- Grab rail along each side of a 200 kg robot. Two of them also lift it when it is dead.
- Datum: the flat seats on the robot's side, and the midpoint between its two posts.
- Posts at ±255 mm. Each has a Ø22 shoulder 16 mm out and a flat-ended neck, Ø17.85, that ends 22.5 mm out. A 9 mm bore leads to an M8 thread in the body.
- Nothing may stand more than 60 mm out, or the rail would pass the tyres.
- Load: 1,050 N upward by a sling anywhere along it; twice that in a snatch.
- Bare hands and gloves; outdoors in refinery air.
- 120 a year.

A sling at mid-span is the worst case: 1,050 × 510 / 4 = 134 N m, and 268 in a snatch. A solid 25 mm bar takes that with 87 and 175 MPa, below the roughly 240 MPa at which 6061-T6 yields. A 20 mm bar would see 341 MPa, and a 25 mm tube with 3 mm walls 262, so both would bend.

Drawn round bar already has the right form and suits a hand. It is cut to 582 mm, its ends are domed with a 10 mm radius, and it is anodised.

Each post's neck enters a flat seat 18 mm wide and 6 mm deep, which carries the lift in shear rather than leaving it to the screw. From outside, a 15 mm counterbore 13 mm deep sinks the M8 head 5 mm below the surface, away from slings and gloves. Between the two seats 6 mm of bar stays to be clamped. These cuts lie at the posts, where bending is least.

On the posts as given, the rail can't be gripped. They hold it 16.5 mm off the seats, and the cast wall between the posts lies 2 mm proud of them, so fingers have under 15 mm. The posts' designer is therefore asked to make them all 18 mm longer, with the shoulder 34 mm out and the neck's end 40.5 mm out, and to change their screws to M8 × 65. That leaves about 33 mm, enough for gloved fingers, and puts the bar's outside at 59.5 mm. A snatch beside a post then bends that post with 2,100 × 47 = 99 N m, or 97 MPa. Only the M8 screw holds the post down. In class 8.8, tightened to 25 N m, it pulls with about 16 kN, and 99 / 16 = 6.2 mm lies inside the foot's 11 mm radius. So the post holds, but one side of its foot opens for a moment, and the screws must be checked after any snatch. The bar itself is the same for either length of post.

CAD program (build123d, mm):

```python
"""Rail, along z, with +x outboard. The origin is on the bar's axis, midway between the posts; with posts 18 mm longer than given, that is 47 mm out from the robot's flat seats."""

import math
from build123d import *

CLEARANCE = {2.5: 2.9, 3: 3.4, 4: 4.5, 5: 5.5, 6: 6.6, 8: 9}
COUNTERBORE = {3: 6.5, 4: 8, 5: 10, 6: 11, 8: 15}
X = Vector(1, 0, 0)


def frame(origin, z_dir, x_dir=None):
    return Location(Plane(origin, x_dir=x_dir, z_dir=z_dir))


def within(base, places):
    return [base * place for place in places]


def outline(points):
    """A face through (point, chamfer, radius) corners."""
    ends, edges = [], []
    for k, (point, bevel, radius) in enumerate(points):
        back, on = (points[k - 1][0] - point).normalized(), (points[(k + 1) % len(points)][0] - point).normalized()
        half = math.radians(back.get_angle(on)) / 2
        cut = bevel or radius / math.tan(half)
        ends.append((point + back * cut, point + on * cut))
        if radius:
            edges.append(Edge.make_three_point_arc(ends[-1][0], point + (back + on).normalized() * (radius / math.sin(half) - radius), ends[-1][1]))
        elif bevel:
            edges.append(Edge.make_line(*ends[-1]))
    edges += [Edge.make_line(a[1], b[0]) for a, b in zip(ends, ends[1:] + ends[:1]) if (a[1] - b[0]).length > 1e-6]
    return Face(Wire(edges))


def half_section(*points):
    """Half section of a round piece: each corner is (diameter, z), then its chamfer, then its radius."""
    return outline([(Vector(p[0] / 2, 0, p[1]), *(*p[2:], 0, 0)[:2]) for p in points])


def hole(kind, size, depth, places, section, **drilling):
    """Cuts the section at each place; the other words say how it is drilled."""
    cutter = Solid.revolve(half_section(*[(0, 0)][:section[0][0] > 0], *section), 360, Axis.Z)
    add([place * cutter for place in places], mode=Mode.SUBTRACT)


def counterbored(size, depth, sink, places):
    d, wide = CLEARANCE[size], COUNTERBORE[size]
    hole("counterbore", d, depth, places, [(wide, 0), (wide, -sink), (d, -sink), (d, -depth), (0, -depth)], through=True, wide=wide, sink=sink)


def spot_faced(d, depth, places):
    hole("spot", d, depth, places, [(d, 0), (d, -depth), (0, -depth)], through=False)


RAIL_POST_Y = 255
RAIL_D = 25
RAIL_LONG = 582
POST_NECK, RAIL_SOCKET, RAIL_SINK = 18, 6, 13  # the post's neck and the screw's head each bear on a flat seat in the bar
RAIL_FIXINGS = [frame((RAIL_D / 2, 0, z), X) for z in (-RAIL_POST_Y, RAIL_POST_Y)]

end = RAIL_LONG / 2
with BuildPart() as rail:
    revolve(half_section((0, -end), (RAIL_D, -end, 0, 10), (RAIL_D, end, 0, 10), (0, end)))
    spot_faced(POST_NECK, RAIL_SOCKET, within(Rot(0, 0, 180), RAIL_FIXINGS))
    counterbored(8, RAIL_D, RAIL_SINK, RAIL_FIXINGS)

result = rail.part
```
